A small air gripper on a robot picks up round parts of 10 mm diameter and up to 100 g, in coolant mist. Its two jaws pivot 5.5 mm either side of the centre line and swing from 12° open to 2° past parallel, each with 0.7 N m; each needs a finger that holds the part 45 mm from the pivot. The finger lies on a flat seat 2.38 mm from the jaw's middle plane, which is 8 mm wide, starts at a step 15.5 mm from the pivot and runs out at the jaw's end at 31 mm. Two 3.4 mm holes go through the seat at 20 and 27 mm. Both fingers should be the same part, so 3,000 a year.

A flat profile does all of this, so the finger is cut by laser from 4.76 mm stainless 304, which needs no coating in the mist. That thickness is twice the seat's offset. The finger then lies in the jaw's middle plane, and the same part turned over fits the other jaw.

The gripping edge stands 4 mm inside the pivot line. In the parallel position 3 mm remain between the fingers, and their tips meet about 1.7° later, just within the stroke.

Jaws that swing tend to squeeze round work out at the front. A vee 10 mm wide and 2 mm deep prevents it: its flanks slope by 22°, more than the jaws ever tilt. The grip is 0.7 N m / 45 mm = 16 N, which bends the 8 mm high finger with about 6 MPa at its outer screw hole. Two M3 threads are tapped right through, so the screws come from the jaw's side.

The part in build123d (millimetres):

```python
"""Finger."""

from math import acos, cos, dist, radians, sin, tan
from typing import NamedTuple
from build123d import *

class Side(NamedTuple):
    """A plane square to an axis, seen from outside. Places on it are the two other coordinates, in the order x, y, z."""
    axis: int
    sign: int
    level: float

    @property
    def normal(self):
        return Vector(*(self.sign * (k == self.axis) for k in range(3)))

    @property
    def plane(self):
        return (Plane.YZ.offset(self.level), Plane.XZ.offset(-self.level), Plane.XY.offset(self.level))[self.axis]

    def lifted(self, height):
        return self._replace(level=self.level + self.sign * height)

    def point(self, u=0, v=0):
        return Vector(*(u, v)[:self.axis], self.level, *(u, v)[self.axis:])

    def at(self, u=0, v=0):
        return Plane(self.point(u, v), x_dir=(0, 0, 1) if self.axis == 0 else (1, 0, 0), z_dir=self.normal).location


def top(z): return Side(2, 1, z)


class Cut(NamedTuple):
    """A machined feature. A milled one has its floor on the side; a hole has its mouth there."""
    kind: str
    name: str
    side: Side
    spots: tuple = ((0, 0),)
    d: float = 0
    depth: float = 0
    outline: tuple = ()
    pitch: float = 0


PITCH = {3: 0.5, 4: 0.7, 5: 0.8, 6: 1, 8: 1.25, 10: 1.5, 12: 1.75}  # ISO coarse threads


def tapped(name, side, spots, m, depth, pitch=0): return Cut("tap", name, side, spots, m, depth, pitch=pitch or PITCH[m])


def polar(radius, angle, centre=(0, 0)):
    return centre[0] + radius * cos(radians(angle)), centre[1] + radius * sin(radians(angle))


def grid(us, vs):
    return [(u, v) for u in us for v in vs]


def rounded(*corners):
    """An outline through corners (u, v) or (u, v, radius): for each a point, or the three points of its arc."""
    out = []
    for before, here, after in zip(corners[-1:] + corners[:-1], corners, corners[1:] + corners[:1]):
        p = Vector(here[:2])
        a, b = (Vector(before[:2]) - p).normalized(), (Vector(after[:2]) - p).normalized()
        half, r = acos(max(-1, a.dot(b))) / 2, sum(here[2:])
        arc = (p + a * (r / tan(half)), p + (a + b).normalized() * (r / sin(half) - r), p + b * (r / tan(half))) if r else (p,)
        out.append(tuple((q.X, q.Y) for q in arc))
    return tuple(out)


def box(u0, u1, v0, v1, r=0): return rounded((u0, v0, r), (u1, v0, r), (u1, v1, r), (u0, v1, r))


WORLD = Location()
DRAFT = 1.1
JAW_HOLES = grid((20, 27), [0])
FINGER_T = 4.76
NOTCH_X, NOTCH_W, NOTCH_DEPTH = 45, 10, 2  # a vee that keeps round work from being squeezed out
FINGER = rounded((15.5, -4, 1), (NOTCH_X - NOTCH_W / 2, -4), (NOTCH_X, NOTCH_DEPTH - 4, 0.5), (NOTCH_X + NOTCH_W / 2, -4), (52, -4, 1), (52, 3, 2.5), (32, 4), (15.5, 4, 1))


def sketch(outline, plane=Plane.XY):
    edges = []
    for corner, following in zip(outline, outline[1:] + outline[:1]):
        if len(corner) == 3:
            edges.append(Edge.make_three_point_arc(*corner))
        if dist(corner[-1], following[0]) > 1e-6:
            edges.append(Edge.make_line(corner[-1], following[0]))
    if len(edges) == 2:
        edges = [Edge.make_circle(edges[0].radius, Plane(edges[0].arc_center, x_dir=polar(1, 10), z_dir=(0, 0, 1)))]
    return plane * Face(Wire(edges))


def pad(side, outline, height, edge=0, draft=DRAFT):
    """An outline raised from a side, with draft, and rounded at its top."""
    face = sketch(outline, side.plane)
    with BuildPart() as raised:
        extrude(face if face.normal_at().dot(side.normal) > 0 else -face, amount=height, taper=draft)
        if edge:
            fillet(raised.faces().sort_by(Axis((0, 0, 0), side.normal))[-1].edges(), edge)
    return raised.part


def prism(side, outline, height, edge=0):
    return pad(side, outline, height, edge, draft=0)


def spun(profile, place=WORLD):
    """A profile in radius and z, revolved about z."""
    with BuildPart() as body:
        revolve(sketch(profile, Plane.XZ), axis=Axis.Z)
    return place * body.part


def tube(outer, inner, z0, z1):
    return spun(box(inner / 2, outer / 2, z0, z1))


def rods(side, spots, d, height):
    return [side.at(*spot) * Solid.make_cylinder(d / 2, height) for spot in spots]


def drill_size(cut):
    """Diameter and depth of the drill that goes first."""
    if cut.kind == "tap":
        return round(cut.d - cut.pitch + 0.01, 1), cut.depth + 2 * cut.pitch
    return (round(cut.d - (0.5 if cut.d > 13 else 0.2), 1), cut.depth + 1) if cut.kind == "ream" else (cut.d, cut.depth)


def cutter(cut, reach=400):
    """The solids that a machined feature takes away."""
    if cut.kind in ("face", "pocket", "shoulder"):
        return [prism(cut.side, cut.outline or box(-900, 900, -900, 900), reach)]
    if cut.kind == "undercut":
        return [prism(cut.side.lifted(-cut.depth), cut.outline, cut.depth)]
    if cut.kind in ("recess", "bore", "hone", "line_bore"):
        return rods(cut.side, cut.spots, cut.d, cut.depth or reach)
    r = cut.d / 2
    if cut.kind == "spigot":
        shape = tube(reach, cut.d, 0, reach)
    elif cut.kind == "chamfer":
        shape = spun(rounded((0, 0), (r + cut.depth, 0), (r - cut.depth, -2 * cut.depth), (0, -2 * cut.depth)))
    else:
        d, depth = drill_size(cut)
        pilot = [(d / 2, -cut.depth), (d / 2, -depth)] if cut.kind != "drill" else []
        shape = spun(rounded((0, 3), (r, 3), (r, -cut.depth), *pilot, (0, -depth - d / 2 * tan(radians(20)))))
    return [cut.side.at(*spot) * shape for spot in cut.spots]


def machine(cuts, place=WORLD):
    """Cuts the features out of the part that is being built."""
    for kinds in (("face",), ("pocket", "shoulder", "undercut", "spigot"), ("recess", "bore", "hone", "line_bore", "chamfer"), ("drill", "ream", "tap")):
        if solids := [place * solid for cut in cuts if cut.kind in kinds for solid in cutter(cut)]:
            add(solids, mode=Mode.SUBTRACT)


def sheet(side, outline, thickness, holes=(), windows=()):
    """A laser-cut blank lying on a side, with holes [(places, diameter)] and windows."""
    with BuildPart() as blank:
        with BuildSketch(side.plane):
            add(sketch(outline))
            for spots, d in holes:
                with Locations(*spots):
                    Circle(d / 2, mode=Mode.SUBTRACT)
            for window in windows:
                add(sketch(window), mode=Mode.SUBTRACT)
        extrude(amount=thickness, dir=side.normal)
    return blank.part


FINGER_CUTS = [tapped("jaw screws", top(FINGER_T / 2), JAW_HOLES, 3, 6)]


def finger_blank():
    return sheet(top(-FINGER_T / 2), FINGER, FINGER_T)


blank = finger_blank()
cuts = FINGER_CUTS

with BuildPart() as piece:
    add(blank)
    machine(cuts)

result = piece.part
```
